An operator moves a welding torch in and out by a star knob, which drives a toothed round arm. This job is the pinion with its shaft, 300 a year.

The arm is horizontal, 22 mm thick, with a module 1, 20 degree rack cut in its side; the rack's pitch line lies 10 mm from the arm's axis. The pinion's axis is vertical, 16.4 mm from the arm's axis. One turn should move the arm about 38 mm.

Heights from the arm's axis: a chamber 15.5 mm in diameter is open from below and ends at +7.2. A plain bush, bore 10 mm, lies from +9.5 to +24.5. The knob, with a 10 mm bore 20 mm deep, begins at +78.6, and its M4 set screw sits at +84.6. A loose sleeve, bore 10.2 mm, fills the gap between bush and knob.

The arm resists with 130 to 320 N. Hand speed, light grease, dust.

Module 1 and 38 mm a turn ask for 12 teeth: π × 12 = 37.7 mm. So few teeth would be undercut with standard proportions, which need a shift of at least (17 − 12)/17 = 0.29. I shift them by 0.4, which is also what the 16.4 mm centre distance calls for. The tips come to 14.8 mm and pass up the 15.5 mm chamber.

Teeth and shaft are one piece of C45, turned and then hobbed. The shaft is 9.96 mm, just under the tooth roots at 10.3 mm, so the cutter runs out freely and the bush gets a smooth journal.

The teeth are 14 mm long. In a 22 mm round arm the rack is 13.3 mm wide at its root, so they cover it all. At 320 N the torque is 320 × 0.006 = 1.9 N m.

The shaft ends at +97, inside the knob, with a flat 0.5 mm deep for the set screw.

CAD program (build123d, mm):

```python
"""Feed pinion."""

import math
from build123d import *

BOTH = (-1, 1)
LEAD_IN = 0.5
RUN = 0.04  # running clearance, off the shaft
MODULE, BACKLASH = 1, 0.08
UPRIGHT_TOP = 294
ARM_Z = 269.5
CLAMP_OVER = UPRIGHT_TOP - ARM_Z
FEED_TEETH = 12
FEED_SHIFT = 0.4
FEED_W = 14
FEED_SHAFT = 10
FEED_L = 104
KNOB_SPACER_L = 54
KNOB_SET = 6
SHAFT_FLAT, FLAT_L = 0.5, 10


def slab(x, y, z, mode=Mode.ADD):
    """A box between two values along each axis."""
    with Locations((sum(x) / 2, sum(y) / 2, sum(z) / 2)):
        Box(abs(x[1] - x[0]), abs(y[1] - y[0]), abs(z[1] - z[0]), mode=mode)


def half_section(steps, bores=(), start=0, edge=LEAD_IN):
    """Half of a turned piece: steps and bores are (diameter, z at its end). Corners that stand out are chamfered."""
    def stairs(rows):
        return [(d / 2, z) for (d, end), begin in zip(rows, [start, *[r[1] for r in rows]]) for z in (begin, end)]
    corners = [Vector(p) for p in stairs(steps) + stairs(bores or [(0, steps[-1][1])])[::-1]]
    outline = []
    for before, here, after in zip(corners[-1:] + corners, corners, corners[1:] + corners[:1]):
        back, on = before - here, after - here
        if edge and here.X > 0 and on.cross(back).Z > 0 and min(back.length, on.length) > 2 * edge:
            outline += [here + back.normalized() * edge, here + on.normalized() * edge]
        else:
            outline.append(here)
    return section_of([(p.X, p.Y) for p in outline])


def section_of(points):
    """A half section through points (radius, z)."""
    with BuildSketch(Plane.XZ) as half:
        Polygon(*points, align=None)
    return half.sketch


def shaft_flat(d, middle):
    slab((d / 2 - SHAFT_FLAT, d), (-d, d), (middle - FLAT_L / 2, middle + FLAT_L / 2), Mode.SUBTRACT)


def gear_outline(teeth, plane=Plane.XY, shift=0):
    """Involute teeth, 20 degrees, one of them on +x."""
    pitch, angle = MODULE * teeth / 2, math.radians(20)
    base, tip, root = pitch * math.cos(angle), pitch + MODULE * (1 + shift), pitch - MODULE * (1.25 - shift)

    def flank(r, side, turn):
        roll = math.acos(min(base / r, 1))
        half = (MODULE * (math.pi / 2 + 2 * shift * math.tan(angle)) - BACKLASH) / (2 * pitch) + math.tan(angle) - angle - math.tan(roll) + roll
        return r * math.cos(turn + side * half), r * math.sin(turn + side * half)
    low, step = max(base, root), 2 * math.pi / teeth
    radii = (low, (low + tip) / 2, tip)
    with BuildSketch(plane) as gear:
        with BuildLine():
            for turn in [k * step for k in range(teeth)]:
                for side in BOTH:
                    ThreePointArc(*[flank(r, side, turn) for r in radii])
                    if root < base:
                        Line(flank(root, side, turn), flank(base, side, turn))
                ThreePointArc(flank(tip, -1, turn), flank(tip, 0, turn), flank(tip, 1, turn))
                ThreePointArc(flank(root, 1, turn), flank(root, 0, turn + step / 2), flank(root, -1, turn + step))
        make_face()
    return gear.sketch


FEED_KNOB_Z = CLAMP_OVER + KNOB_SPACER_L + 0.1

tip = MODULE * (FEED_TEETH + 2 + 2 * FEED_SHIFT)
with BuildPart() as pinion:
    revolve(half_section([(tip, FEED_W / 2), (FEED_SHAFT - RUN, FEED_L - FEED_W / 2)], start=-FEED_W / 2, edge=0.3), Axis.Z)
    extrude(gear_outline(FEED_TEETH, Plane.XY.offset(-FEED_W), FEED_SHIFT), 2 * FEED_L, mode=Mode.INTERSECT)
    shaft_flat(FEED_SHAFT, FEED_KNOB_Z + KNOB_SET)

result = pinion.part
```
